A robot's turning frame needs a hard end to its swing. This part hangs from the frame and meets a padded block on the fixed base.

- It sits in a bored socket in the frame, 40 mm across and 60 deep, open downward, 300 mm from the turning axis. The socket's floor has a central M12 thread.
- The pad that it meets reaches from 5 to 41 mm below the socket's mouth. The base's top lies 50 mm below the mouth and must not be touched.
- The drive can push with 7.8 kNm at peak, from either side. That push alone is 26 kN on this part.
- It must also stop the arm from full speed, 100 degrees a second, with 150 kg at 3.2 m from the turning axis. The pad is 10 mm thick.
- It is fitted from below, before the frame is set on its base.
- One for each robot, 400 a year.

26 kN acts about 23 mm below the socket's mouth, so this is a short, stout cantilever. I turn it from quenched and tempered 42CrMo4 bar and oil it.

It is 102 mm long: 60 in the socket and 42 below, which covers the pad and stays 8 mm clear of the base. The outside is 39.94 mm, so it slides into the 40 mm bore by hand and the bore takes the side load, not the screw.

An M12 screw goes up through the middle. Its head sits 50 mm deep in a 20 mm counterbore, out of the blow's way but within reach of a long key. That leaves a 40/20 mm tube at the mouth, where 26 kN × 23 mm gives about 100 MPa, which this steel bears easily. Both ends are chamfered, the upper one to find the socket.

A run into the stop at full speed asks for more. The 150 kg alone then bring ½ × 150 kg × (5.6 m/s)² = 2.3 kJ. If only the pad gave way, by its whole 10 mm, that would be 230 kN and about 900 MPa at the mouth, and 42CrMo4 yields at about 650 MPa quenched and tempered. With the arm's own mass I reckon on 6 kJ. So I ask the designer of the padded block for a crush tube behind each pad that folds at 100 kN through 100 mm, with its first fold pressed in so that it starts no harder. Less the drive's 26 kN, that takes 7.4 kJ, and the pin sees 390 MPa. The block's own fixing must hold the 100 kN too. A tube folds by only about 70% of its length, so each is about 140 mm long. Over that length the pin's path curves by 27 degrees and would shove a free tube aside, so each pad sits on a 10 mm shoe in a curved guide on the base, clear of the pin. At 300 mm from the turning axis, tube and shoe cost about 29 degrees of swing at each end, so the axis's limits must come in from 170 to 141 degrees. The model below has only the pin, which is fit for a full-speed stop only with these tubes in place.

The model, in OpenSCAD:

```openscad
// Stop pin, drawn upside down: z = 0 is its upper end, on the socket's floor, and z runs down.
// The socket's mouth is at z = 60. Of quenched and tempered bar.

$fn = 96;

STOP_PIN_D = 40;
grip = 52;              // the screw's head bears at grip above the tapped face

length = 102;
radius = STOP_PIN_D / 2 - 0.03;
screw_hole_r = 6.75;
head_hole_r = 10;
upper_chamfer = 1;
lower_chamfer = 1.5;

// A lathe profile of (radius, height)
STOP_PIN = [
    [screw_hole_r, 0],
    [radius - upper_chamfer, 0],
    [radius, upper_chamfer],
    [radius, length - lower_chamfer],
    [radius - lower_chamfer, length],
    [head_hole_r, length],
    [head_hole_r, grip],
    [screw_hole_r, grip]
];

rotate_extrude()
    polygon(STOP_PIN);
```
